- Enclose the tail of a motor and a loop of cable that stick out behind a robot's elbow.
- Datum: the elbow's axis, which runs across the arm. With the forearm level, the elbow's flat rear face lies 53 mm behind it. The face is 96 mm wide and runs from about 52 mm below the datum to 87 mm above. Its opening is 66 mm wide, from 42 mm below to 76 mm above.
- M4 threads in that face, 8 mm deep, at 40 mm to each side: 36 mm below and 60 mm above the datum.
- The motor reaches 26.5 mm behind the face, the moving cable loop 41 mm. The loop is outermost about 20 mm to one side and 35 mm above the datum.
- The part turns with the elbow, between two cheeks 120 mm apart (106 mm near the bridge) and past a fixed bridge that comes within 114.5 mm of the axis.
- People grab the arm here when they lift it.
- Four screws must be reached with a straight driver.
- 1,500 a year.

The bridge shapes this part. A plain box deep enough for the cables, 48 mm, and as tall as the elbow's face would have its top corner √(101² + 85²) = 132 mm from the axis and would strike the bridge. So the cover is a dome. It starts 137 mm tall and 94 mm wide at the face and shrinks to 55 × 58 mm at the crown. No point is more than about 106 mm from the axis, which leaves 8 mm.

Inside, a 3.5 mm skin leaves 44.5 mm of depth under the flat of the crown. The cable loop is outermost higher up and to the side, where the dome already falls away and the room is about 42 mm deep. That leaves the loop only about 1 mm, so look for rubbing there on the first arm.

Such a double curve suits casting, and hands will pull on it, so it is A356 from a steel die, heat treated, milled on its rim and painted. The taper doubles as draft.

Each screw lies at the foot of a round flute that is open to the side. The driver reaches it straight from behind, and the head clamps a seat 4 mm thick. Left square, the flutes' edges would be sharp where hands close round the cover's sides, so each flute's mouth is rounded to 1 mm, its ledge included. A 2 mm round at the flute's foot lets that edge run on without a corner.

The part in CadQuery (millimetres):

```python
"""Elbow cover.

Its rim stands on z = 0, the elbow's rear face, 53 mm behind the elbow's axis.
x runs across the arm, y up from the height of that axis, and z to the rear.
"""

from math import sqrt
import cadquery as cq

STOCK = 2  # on cast faces that are machined
CLEAR = {2.5: 2.9, 3: 3.4, 4: 4.5, 5: 5.5, 6: 6.6}
ELBOW_COVER_SCREWS = [(x, y) for x in (-40, 40) for y in (-36, 60)]
ELBOW_COVER_ROWS = [(0, -52, 85, 47), (12, -51, 80, 46.5), (24, -50, 71, 45.5), (35, -46, 59, 43), (43, -39, 45, 38), (48, -27, 28, 29)]


def outline(z, low, high, half, r, s):
    """A rectangle's wire at a height, with corners of radius r below and s above."""
    m = 1 - sqrt(0.5)
    return (
        cq.Workplane("XY", origin=(0, 0, z))
        .moveTo(-half, low + r)
        .threePointArc((-half + m * r, low + m * r), (-half + r, low))
        .lineTo(half - r, low)
        .threePointArc((half - m * r, low + m * r), (half, low + r))
        .lineTo(half, high - s)
        .threePointArc((half - m * s, high - m * s), (half - s, high))
        .lineTo(-half + s, high)
        .threePointArc((-half + m * s, high - m * s), (-half, high - s))
        .close()
        .val()
    )


def dome(wall):
    rows = [(-STOCK, *ELBOW_COVER_ROWS[0][1:]), *ELBOW_COVER_ROWS[1:]]
    deepest = rows[-1][0]
    sections = [
        outline(
            depth - wall * max(depth / deepest, 0) ** 2,
            low + wall, high - wall, half - wall,
            10 + depth / 5 - wall, 20 - wall,
        )
        for depth, low, high, half in rows
    ]
    return cq.Workplane(obj=cq.Solid.makeLoft(sections))


def flutes(radius, start, lean):
    """Slots that run outwards from the screws and widen by lean up to z = 50."""
    slots = cq.Workplane("XY")
    for x, y in ELBOW_COVER_SCREWS:
        slots = slots.union(
            cq.Workplane("XY", origin=(1.25 * x, y, start))
            .slot2D(20 + 2 * radius, 2 * radius)
            .workplane(offset=50 - start)
            .slot2D(20 + 2 * (radius + lean), 2 * (radius + lean))
            .loft(ruled=True)
        )
    return slots


def elbow_cover_body():
    """A domed cap that stands on z = 0."""
    room = dome(3.5).cut(flutes(8, -STOCK - 1, 1.5))
    hollows = flutes(5, 4.5, 1.5).edges("<Z").fillet(2)  # at the foot, so that the flute's mouth has no corner
    return (
        dome(0)
        .cut(hollows)
        .edges()
        .filter(lambda e: abs(e.Center().x) > 45 and abs(e.Center().z - 4.5) < 0.01)
        .fillet(1)  # for the hands; from each ledge the round runs on along the whole mouth
        .cut(room)
    )


body = elbow_cover_body()

# The open face, milled flat all over its outline
facing = cq.Workplane("XY").rect(200, 240).extrude(-STOCK - 1)
part = body.cut(facing, clean=False)

# Screw holes, spotfaced from above the round at the flute's foot
result = (
    part.copyWorkplane(cq.Workplane("XY", origin=(0, 0, 6)))
    .pushPoints(ELBOW_COVER_SCREWS)
    .cboreHole(CLEAR[4], 8.5, 2, clean=False)
)
```
